To read a rotary table's angle, the hollow hub of an encoder must turn exactly with a bush fixed in the table above it. The hub's upper end is the datum: its bore is 20 mm and runs 55 mm down, open at the bottom. The bush's floor starts 17 mm above the datum and is 10 mm thick, with a 16 mm hole on the axis and four 5.5 mm screw holes on radius 17 mm. A loose shim of about 2 mm, ground to fit at assembly, goes under that floor to take up height errors. The shaft between the two sees only the encoder's slight drag, in a closed room with some oil mist, but any tilt or offset spoils the reading. We need 20 a year.

Concentricity decides this part, so both fits are ground between the same two centres, and both ends keep their centre holes. C45 turned from bar is strong enough for the slight drag.

The lower seat is 19.99 mm, 0.01 mm under the hub's bore. It runs the hub's full 55 mm and ends in 14 mm of M20 x 1 thread, so a thin nut can clamp the hub against the collar.

The collar is 15 mm thick, which with the 2 mm shim fills the 17 mm. At 46 mm in diameter it has room for four M5 threads, 10 mm deep, on radius 17 mm. Above it a 15.99 mm pilot, 11 mm long, passes the shim and enters the floor by 9 mm without standing out. Undercuts at the shoulders let the wheel run out and the faces seat.

The part in CadQuery (millimetres):

```python
"""Centre shaft. Its origin is under the collar."""

from math import radians, tan
import cadquery as cq

PITCH = {4: 0.7, 5: 0.8, 6: 1, 8: 1.25, 10: 1.5, 12: 1.75, 16: 2, 24: 3, 30: 3.5, 36: 4}  # ISO 261
CORE = {4: 3.3, 5: 4.2, 6: 5, 8: 6.8, 10: 8.5, 12: 10.2, 16: 14, 24: 21, 30: 26.5, 36: 32}
BREAK = 0.5
EDGE = 1
LEAD_IN = (1, 3)
RELIEF, RELIEF_W = 0.5, 3  # undercut at a ground shoulder
CENTRE_HOLE = 10  # mouth of a 60 degree centre
ENCODER_H = 55
ENCODER_BORE = 20
COLLAR_D, COLLAR_T, COLLAR_SCREWS, CENTRE_THREAD_L = 46, 15, (17, 4, 45), 14
CENTRE_PILOT_D, CENTRE_PILOT_L, CENTRE_PLAY = 16, 11, 0.01  # the encoder's shaft is piloted in the bush's floor
SHIM_T = 2  # on the collar, ground at assembly until the encoder's stator coupling stands free


def undercut(d, z, way, depth=RELIEF, width=RELIEF_W):
    """A groove in the diameter d that runs that way from z."""
    return cq.Workplane("XY", origin=(0, 0, z)).circle(d / 2).circle(d / 2 - depth).extrude(way * width)


tip, top = -ENCODER_H - CENTRE_THREAD_L, COLLAR_T + CENTRE_PILOT_L
seat_r = (ENCODER_BORE - CENTRE_PLAY) / 2
collar_r = COLLAR_D / 2
pilot_r = (CENTRE_PILOT_D - CENTRE_PLAY) / 2
centre_depth = CENTRE_HOLE / 2 / tan(radians(30))

# Thread M20 x 1, the encoder's seat, collar, pilot
shaft = (
    cq.Workplane("XZ")
    .polyline([
        (0, tip + centre_depth),
        (CENTRE_HOLE / 2, tip),
        (seat_r - EDGE, tip),
        (seat_r, tip + EDGE),
        (seat_r, 0),
        (collar_r - BREAK, 0),
        (collar_r, BREAK),
        (collar_r, COLLAR_T - BREAK),
        (collar_r - BREAK, COLLAR_T),
        (pilot_r, COLLAR_T),
        (pilot_r, top - LEAD_IN[1]),
        (pilot_r - LEAD_IN[0], top),
        (CENTRE_HOLE / 2, top),
        (0, top - centre_depth),
    ])
    .close()
    .revolve(360, (0, 0), (0, 1))
    .cut(undercut(ENCODER_BORE, -ENCODER_H, 1, 1))
    .cut(undercut(ENCODER_BORE, 0, -1))
    .cut(undercut(CENTRE_PILOT_D, COLLAR_T, 1, width=SHIM_T))
)

# Tapped holes: the thread, and the core drilled deeper
r, count, first = COLLAR_SCREWS
d, depth = 5, 10
result = (
    shaft.copyWorkplane(cq.Workplane("XY", origin=(0, 0, COLLAR_T)))
    .polarArray(r, first, 360, count)
    .cboreHole(CORE[d], d, depth, depth + 3 * PITCH[d])
)
```
